- Job: make an outlet valve of a vacuum pump tight, so that a stopped pump under vacuum does not suck in the oil lying over the valve.
- It sits in an iron pocket, 12 mm across and 5.8 mm deep, whose floor is a shoulder round the 8 mm outlet.
- A flat steel reed, 12 mm wide and 0.3 mm thick, closes it from above. The reed is clamped level with the pocket's rim, 32 mm from the outlet's centre, and must already press when it lies shut.
- At rest the atmosphere pushes with 0.1 N/mm² on a 12 mm circle, about 11 N. In operation the reed lands up to 48 times a second.
- Mineral oil up to 80 °C, air, water vapour.
- Each pump has two such valves: 6,000 pieces a year.

A thin steel reed on bare iron leaks at any scratch or grain of dirt, and here a leak lets oil into the vacuum. So the reed lands on rubber. FKM stands mineral oil at 80 °C.

The shape is a plain moulded sleeve, 6 mm high with an 8 mm bore that continues the outlet. It is 0.2 mm higher than its pocket, so the clamped reed has to bend over it and presses before any vacuum helps. At rest 11 N on the ring between 8 and 12 mm, 63 mm², is 0.18 N/mm², a light load for the rubber.

The outside is 12.2 mm. Squeezed into 12 mm, the sleeve seals round its own edge and stays put when the reed lifts, without glue or a retaining ring. The shoulder takes the push from above.

The part in FreeCAD (millimetres):

```python
"""Valve seat. A rubber sleeve, tight in the outlet. It stands proud, so that the reed presses on it and holds the vacuum at rest."""

import FreeCAD as App
import Part
from FreeCAD import Vector

OUTLET_D = 8
VALVE_SEAT = (12, 6)

inner = OUTLET_D
outer = VALVE_SEAT[0] + 0.2
length = VALVE_SEAT[1]

result = Part.makeCylinder(outer / 2, length).cut(Part.makeCylinder(inner / 2, length))
Part.show(result)
```
